Four steel walls form an oil moat round a granite slab. We need the frame at their foot, which joins them to the deck and seals there. All sizes are centred on the slab.

- Walls: welded on top of the frame, 800 mm square outside, 5 mm thick, 153 mm high.
- Deck: a flat seal face with a groove for a 5 mm O-ring. The groove's centreline is 810 mm square; it is 6.6 mm wide and 3.8 mm deep. Outside 863 mm square the deck's edge rounds off.
- Deck threads: 24 × M8, 14 mm deep, 424 mm from the centre lines, six a side at 152.4 mm pitch.
- Inside the seal face, the sump floor stands 1 mm higher over 774 mm square.
- The slab, 762 mm square, is already in place when frame and walls are lowered over it.
- Mineral oil, no pressure beyond its own depth, 10 to 45 °C. No leaks.
- Yearly need: 25.

The frame must press evenly on an O-ring and carry welded walls. It is laser cut from S235 in one piece, so no seam crosses the seal. Its underside is faced after welding and stress relief, because the weld heat would otherwise leave it wavy over the ring.

It is 5 mm thick. The walls stand only 1.7 mm inside the groove and stiffen the frame right beside the seal.

The opening is 780 mm square. That passes the slab with 9 mm to spare on each side and clears the raised sump floor by 3 mm, so the frame lies on the seal face alone.

The outside is 872 mm square, which leaves 12 mm from the screw centres to the edge. The 24 holes of 9 mm lie outside the O-ring, so the screws need no seals. A 13 mm screw head stays 17.5 mm from the wall, with room for the weld.

The part in OpenSCAD (millimetres):

```openscad
// Moat flange.

$fn = 96;

CLEAR_8 = 9;  // M8 clearance hole, ISO 273
MOAT_T = 5;
FLANGE = 872;
FLANGE_IN = 780;
FLANGE_R = 14;
BOLT_OUT = 424;
BOLT_PITCH = 152.4;
BOLTS_A_SIDE = 6;

module four_sides() {
    for (a = [0 : 90 : 270])
        rotate(a) children();
}

module bolts() {
    four_sides()
        for (i = [0 : BOLTS_A_SIDE - 1])
            translate([(i - (BOLTS_A_SIDE - 1) / 2) * BOLT_PITCH, -BOLT_OUT])
                circle(d = CLEAR_8);
}

module flange() {
    linear_extrude(MOAT_T)
        difference() {
            offset(r = FLANGE_R)
                square(FLANGE - 2 * FLANGE_R, center = true);
            square(FLANGE_IN, center = true);
            bolts();
        }
}

flange();
```
